The arm's last piece carries the gripper and holds the tool's electronics. Take the tool face as z = 0, with the arm behind it at negative z.

In front it must offer ISO 9409-1-50-4-M6: four M6 on a 50 mm circle, a 6 mm pin hole at 45°, a 31.5 mm recess and a 63 mm pilot.

Behind, at z = -40.5, it meets the last joint's flange: 65 mm pilot, 3 mm long, and two 4 mm dowels 9 mm proud on a 74 mm circle at -51.25° and 151.25°. A split clamp of 116 mm outside diameter pulls on a 90 mm rim, 3.5 mm thick, with a 2.5 mm lip reaching in to 85.4 mm.

Inside goes a 62 mm round circuit board with its plugs, 12.6 mm high with spacers, on three M2.5 screws on a 53 mm circle at -135°, -45° and 120°. The joint's own 60 mm sensor board stands out of its pilot into the same room, as far as z = -29.4. Two M12 x 1 sockets with 15 mm bodies must be reachable from the side.

It carries 20 kg plus a 5.5 kg gripper; joint torque peaks at 204 Nm. Splash-proof; 300 a year.

Nearly every interface is round and shares one axis, so I turn the piece from 6061-T6 bar and drill it afterwards.

The rear pocket continues the 65 mm pilot bore to z = -15. That makes it 25.5 mm deep. The joint's pilot and sensor board take 11.1 mm of that and the tool's board 12.6 mm, so 1.8 mm stays free between the two boards' plugs, and the leads lie beside them. Under the tool screws 15 mm of metal remain. Their holes end 11.5 mm deep, so they never break into the electronics.

The rear rim is 90 mm across and 3.5 mm thick, with an 84 mm groove 3 mm wide for the clamp's lip. In front of it the body widens to 120 mm and covers the clamp, then tapers toward the tool.

Both sockets sit at z = -24, at 20° and 70°. Each has a 16 mm flat seat sunk to 50 mm from the axis, because a round socket can't seal on a tapered skin. The threads run through into the pocket.

The part in CadQuery (millimetres):

```python
"""Tool flange."""

import math
import cadquery as cq

WRIST = 121
J6_FACE = 74
GAP = 1  # between a housing and the joint ring that turns on it
LIGHT_SPLIT = 6.5
PITCH = {2.5: 0.45, 6: 1}
SLIP = 0.02
LEAD_IN = 0.5

FLANGE_R = 45  # the rims that the clamp draws together
NECK_R = 42  # behind those rims
PILOT_R = 32.5  # flange in link
LINK_DOWEL = 4
INNER_BOLT_R = 37
LIP = (LIGHT_SPLIT - GAP - 0.5) / 2
LINK_RIM = LIP + 1

SMALL_BOARD_SCREW_R = 26.5
DOWEL_ROOM = 0.1  # in a piece that is lowered over dowels which stand in another
LINK_DOWELS, LINK_DOWEL_Z = (11.25, 168.75), -15.5  # not opposite, so a link goes on one way only
ISO_CIRCLE_R, ISO_PILOT_R, ISO_RECESS_R, ISO_DEPTH, ISO_PIN_D, ISO_PIN, ISO_BOLTS = 25, 31.5, 15.75, 6, 6, 45, (0, 90, 180, 270)
TOOL_R, TOOL_NOSE_R, TOOL_FLOOR = 60, 48, -15
TOOL_BACK = J6_FACE + LIGHT_SPLIT - WRIST
TOOL_SOCKETS, TOOL_SOCKET_Z, TOOL_SOCKET_R = (20, 70), -24, 50
TOOL_SOCKET_D, TOOL_SOCKET_SINK_D = 12, 16
TOOL_SOCKET_ANGLE = 40
TOOL_BOARD_SCREWS = (45, 135, 240)


def polar(r, angle):
    return r * math.cos(math.radians(angle)), r * math.sin(math.radians(angle))


def bolt_circle(r, angles):
    return [polar(r, a) for a in angles]


def underside(z):
    """A workplane at height z that faces down, so its holes go up."""
    return cq.Workplane(cq.Plane(origin=(0, 0, z), xDir=(1, 0, 0), normal=(0, 0, -1)))


def tapped(piece, face, points, m, depth):
    drill_d = round(m - PITCH[m], 1)
    return piece.copyWorkplane(face).pushPoints(points).cboreHole(drill_d, m, depth, depth + 2 * PITCH[m])


def reamed(piece, face, points, d, depth):
    return piece.copyWorkplane(face).pushPoints(points).cboreHole(d - 0.2, d, depth, depth + 0.6)


TOOL_LEDGE = TOOL_BACK + LINK_RIM + LIP + 0.5
NOSE_PILOT_R = ISO_PILOT_R - SLIP
TOOL_PROFILE = [
    (PILOT_R, TOOL_BACK + LEAD_IN),
    (PILOT_R + LEAD_IN, TOOL_BACK),
    (FLANGE_R, TOOL_BACK),
    (FLANGE_R, TOOL_BACK + LINK_RIM),
    (NECK_R, TOOL_BACK + LINK_RIM),
    (NECK_R, TOOL_LEDGE),
    (TOOL_R, TOOL_LEDGE),
    (TOOL_R, TOOL_LEDGE + 2),
    (TOOL_R - 4, -16),
    (TOOL_NOSE_R, -ISO_DEPTH),
    (NOSE_PILOT_R, -ISO_DEPTH),
    (NOSE_PILOT_R, -LEAD_IN),
    (NOSE_PILOT_R - LEAD_IN, 0),
    (ISO_RECESS_R + LEAD_IN, 0),
    (ISO_RECESS_R, -LEAD_IN),
    (ISO_RECESS_R, -ISO_DEPTH),
    (0, -ISO_DEPTH),
    (0, TOOL_FLOOR),
    (PILOT_R, TOOL_FLOOR),
]

piece = cq.Workplane("XZ").polyline(TOOL_PROFILE).close().revolve(360, (0, 0, 0), (0, 1, 0))

# tool screws and tool pin
piece = tapped(piece, cq.Workplane("XY"), bolt_circle(ISO_CIRCLE_R, ISO_BOLTS), 6, 9.5)
piece = reamed(piece, cq.Workplane("XY"), [polar(ISO_CIRCLE_R, ISO_PIN)], ISO_PIN_D, 7)

# board screws
piece = tapped(piece, underside(TOOL_FLOOR), bolt_circle(SMALL_BOARD_SCREW_R, TOOL_BOARD_SCREWS), 2.5, 5.5)

# dowels
dowel_places = bolt_circle(INNER_BOLT_R, [a + TOOL_SOCKET_ANGLE for a in LINK_DOWELS])
piece = reamed(piece, underside(TOOL_BACK), dowel_places, LINK_DOWEL + DOWEL_ROOM, 1 - LINK_DOWEL_Z - LIGHT_SPLIT)

# sockets
sockets = cq.Workplane("XY")
for angle in TOOL_SOCKETS:
    x, y = polar(TOOL_SOCKET_R, angle)
    seat = cq.Plane(origin=(x, y, TOOL_SOCKET_Z), xDir=(0, 0, -1), normal=(x, y, 0))
    sink = cq.Workplane(seat).circle(TOOL_SOCKET_SINK_D / 2).extrude(TOOL_R - TOOL_SOCKET_R + 0.5)
    thread = cq.Workplane(seat).circle(TOOL_SOCKET_D / 2).extrude(-(TOOL_SOCKET_R - PILOT_R + 2))
    sockets = sockets.add(sink.union(thread))
piece = piece.cut(sockets, clean=False)

result = piece
```
